Two of these per scroll saw, 24,000 a year, connect the blade to the tips of the swinging arms. Blades are changed by hand, without tools.

Datum is the centre of the blade's cross pin, 1.1 mm in diameter and 5 mm long. The blade is 3 mm wide fore and aft and 0.3 mm thick, and runs 3 mm past the pin. It pulls with 100 N, away from the arm. The arm's seat is a flat 14 mm wide, 2.2 mm from the pin's centre on the side away from the pull. It runs from 5 to 26 mm behind the pin and has a hole for an M4 screw 10.5 mm behind it.

The blade stays upright while the arm rocks 1.6 degrees each way, up to 1,600 times a minute, in wood dust. The blade must not wander sideways.

The pin has to rock under load without wearing a groove, and the blade has to be located sideways. One strip of DC01 steel, 2 mm thick and 12 mm wide, does both. It is blanked, formed, slit with a saw and then case hardened.

A vee with 45 degree flanks is bent across the end. Its bottom has a 1 mm radius, larger than the pin's 0.55 mm, so the pin rolls instead of rubbing. The front lip keeps the pin from sliding out while the blade is tight. A 0.6 mm slit, open at the front, takes the 0.3 mm blade with 0.15 mm a side.

The strip is weakest at its 4.5 mm screw hole. There, 100 N x 10.5 mm on a net section of 7.5 x 2 mm gives 210 MPa, about what soft DC01 yields at, so the hardened case is needed for strength as well as wear. The strip runs 24 mm back along the seat, which props it against the pull.

The part in OpenSCAD (millimetres):

```openscad
// Blade holder. A strip with a vee across its end; the blade's pin, at the origin, rocks in the vee, and a sawn slit locates the blade sideways.

$fn = 96;

PIN_D = 1.1;
TIP_END = -5;
HOLDER_SCREW_X = -10.5;
HOLDER_T = 2;
HOLDER_R = 1;
HOLDER_W = 12;
HOLDER_BACK = -24;
HOOK_DEPTH = 2.2;
HOOK_LIP = 3;
SLIT = 0.6;
VEE = HOLDER_R * (1 - sqrt(2)) - PIN_D / 2 - 0.05;  // where the flanks of a holder's vee meet, from the blade's pin

t = HOLDER_T;
r = HOLDER_R;
h = HOOK_DEPTH;
root2 = sqrt(2);
knee = VEE - h;

// A third number rounds that corner.
strip = [
    [HOLDER_BACK, h],
    [knee, h, r + t],
    [0, VEE, r],
    [HOOK_LIP, HOOK_LIP + VEE],
    [HOOK_LIP + t / root2, HOOK_LIP + VEE - t / root2],
    [0, VEE - t * root2, r + t],
    [knee - t * tan(22.5), h - t, r],
    [HOLDER_BACK, h - t]
];

function xy(c) = [c[0], c[1]];
function unit(v) = v / norm(v);

// Points of the arc of a given radius that rounds corner p between a and b.
function fillet(a, p, b, radius) =
    let (
        u = unit(a - p),
        v = unit(b - p),
        half = acos(u * v) / 2,
        centre = p + unit(u + v) * radius / sin(half),
        from = p + u * radius / tan(half) - centre,
        start = atan2(from[1], from[0]),
        sweep = sign(cross(v, u)) * (180 - 2 * half),
        steps = ceil(abs(sweep) * $fn / 360)
    )
    [for (i = [0 : steps])
        centre + radius * [cos(start + sweep * i / steps), sin(start + sweep * i / steps)]];

function rounded(path) =
    let (n = len(path))
    [for (i = [0 : n - 1])
        each len(path[i]) == 3
            ? fillet(xy(path[(i + n - 1) % n]), xy(path[i]), xy(path[(i + 1) % n]), path[i][2])
            : [path[i]]];

module holder() {
    linear_extrude(HOLDER_W, center = true)
        polygon(rounded(strip));
}

module slit() {
    translate([TIP_END, -5, -SLIT / 2])
        cube([6 - TIP_END, 10, SLIT]);
}

module screw_hole() {
    translate([HOLDER_SCREW_X, 0, 0])
        rotate([90, 0, 0])
            cylinder(d = 4.5, h = 10, center = true);
}

difference() {
    holder();
    slit();
    screw_hole();
}
```
